Cooling water crosses a swinging door's hinge in two soft hoses, and goes on from the door's lower arm in two others. Between them I need a fixed point on the arm that takes the hoses' tugs and joins each pair.

Datum: the arm's flat underside, 50 mm from front to back.
- Supply and return run front to back on two parallel lines, 44 mm apart and 42 mm below the arm.
- All four hoses end in push-in fittings with G1/4 threads 8 mm long and 17 mm hexagons.
- The arm is rectangular tube with a 4 mm wall. It has two M6 threads, both 20 mm behind its front, one midway between the lines and one 44 mm to the side of that.

Water is at up to 0.5 MPa and 18 to 25 °C, 6 l/min. Ten a year.

Two straight holes through a solid block join the pairs, with no cross drilling and no plugs. I saw it from 304 flat bar, which stands up to water without a coating, and tap both holes G1/4 right through, so a fitting goes in at each end.

The block is 112 mm wide, 40 mm deep and 58 mm high. The depth leaves 24 mm of bore between the 8 mm threads of two facing fittings. Below the holes, 9 mm of metal is left.

The screws come from below. Holes of 11 mm sink their heads until only 14 mm is gripped, so M6 x 20 screws reach 6 mm into the arm, right through its 4 mm wall. One screw passes between the waterways and the other outside them, each with almost 10 mm of metal to the nearest thread.

The part in CadQuery (millimetres):

```python
"""Water block."""

import cadquery as cq

CLEAR = {3: 3.4, 4: 4.5, 5: 5.5, 6: 6.6, 8: 9, 10: 11, 12: 14, 20: 22}
G14 = 13.16
BLOCK_W = 112
BLOCK_H = 58
BLOCK_D = 40
BLOCK_PORTS, BLOCK_SCREWS, BLOCK_GRIP = (-22, 22), (0, 44), 14

front = cq.Workplane("XZ", origin=(0, -BLOCK_D / 2, 0))
underside = cq.Workplane(cq.Plane(origin=(0, 0, -BLOCK_H), xDir=(1, 0, 0), normal=(0, 0, -1)))

result = (
    cq.Workplane("XY", origin=(0, 0, -BLOCK_H))
    .box(BLOCK_W, BLOCK_D, BLOCK_H, centered=(True, True, False))
    .copyWorkplane(front)
    .pushPoints([(u, 16 - BLOCK_H) for u in BLOCK_PORTS])
    .hole(G14)
    .copyWorkplane(underside)
    .pushPoints([(u, 0) for u in BLOCK_SCREWS])
    .cboreHole(CLEAR[6], 11, BLOCK_H - BLOCK_GRIP)
)
```
